Deep in a hexacopter's hub, centred 39 mm from its axis, something must hold the inner end of each arm and stop it at the right depth. The arm is a 16 mm carbon tube that slides in from outside and carries on its end a plastic bush 15.5 mm across with a hole that opens to 13.5 mm, through which motor leads run on inward. Above and below lie two plates with 20 mm between their seats and the tube's axis midway; two M3 screws, 11 mm either side of that axis, pass through both, and the lower seat is a pocket 30.4 mm across the arm and 10.2 mm along it. Full thrust presses the tube against this part with 142 N, the arm must be removable while the plates stay bolted, and 300 are needed a year.

The part is spacer, clamp and end stop in one, so I mill it from aluminium flat bar: 28 mm wide, 20 mm high to fill the gap between the plates, and 10 mm along the arm to fit its pocket.

The tube's bore is 16.05 mm and stops 1 mm short of the inner face. The lip left there has a 13.5 mm hole, so the bush lands on a ring 1 mm wide and the leads pass freely. A small chamfer at the open end guides the tube in.

A 1 mm slit runs from the bore out through one side. The screw that crosses it closes the bore on the tube. The other screw passes through solid metal and keeps the plates tight while the first is slack, which is how an arm comes out. Between bore and screw hole 1.4 mm of metal remains. Four 2.2 mm holes run through beside the bore.

The model, in FreeCAD:

```python
"""Root clamp. The origin is the part's centre, on the tube's axis and 39 mm from the hub's.

The tube comes in from +z, y is up, and the screw at +x crosses the slit.
"""

import FreeCAD as App
import Part
from FreeCAD import Vector

M3_HOLE = 3.2
ARM_D = 16
CLAMP_W, CLAMP_H = 28, 20
HUB_CLAMP_T = 10  # along the arm; this clamp and a second one farther out in the hub carry the arm's whole bending moment
CLAMP_PLAY, SLIT_W = 0.05, 1
CLAMP_PITCH = 22
CLAMP_EYE_D, CLAMP_EYE_AT = 2.2, (7, 7.6)
ROOT_LIP, ROOT_LIP_D = 1, 13.5  # an arm stops on the lip of its innermost clamp
LEAD_IN = 0.4
CORNERS = [(1, 1), (-1, 1), (-1, -1), (1, -1)]


def mirrored(x, y):
    return [(sx * x, sy * y) for sx, sy in CORNERS]


def countersunk_hole(radius, depth):
    """A hole down from the origin, with a 45 degree lead-in at its mouth."""
    hole = Part.makeCylinder(radius, depth - LEAD_IN, Vector(0, 0, -depth))
    return hole.fuse(Part.makeCone(radius, radius + LEAD_IN, LEAD_IN, Vector(0, 0, -LEAD_IN)))


thickness = HUB_CLAMP_T
lip = ROOT_LIP

bore = (ARM_D + CLAMP_PLAY) / 2
clamp = Part.makeBox(CLAMP_W, CLAMP_H, thickness, Vector(-CLAMP_W / 2, -CLAMP_H / 2, -thickness / 2))
clamp = clamp.cut(Part.makeCylinder(ROOT_LIP_D / 2, thickness, Vector(0, 0, -thickness / 2)))
for x, y in mirrored(*CLAMP_EYE_AT):
    clamp = clamp.cut(Part.makeCylinder(CLAMP_EYE_D / 2, thickness, Vector(x, y, -thickness / 2)))

clamp = clamp.cut(countersunk_hole(bore, thickness - lip).translated(Vector(0, 0, thickness / 2)))

for x in (-CLAMP_PITCH / 2, CLAMP_PITCH / 2):
    screw_hole = countersunk_hole(M3_HOLE / 2, CLAMP_H)
    screw_hole.Placement = App.Placement(Vector(x, CLAMP_H / 2, 0), App.Rotation(Vector(1, 0, 0), -90))
    clamp = clamp.cut(screw_hole)

clamp = clamp.cut(Part.makeBox(CLAMP_W, SLIT_W, thickness, Vector(0, -SLIT_W / 2, -thickness / 2)))

result = clamp
Part.show(result)
```
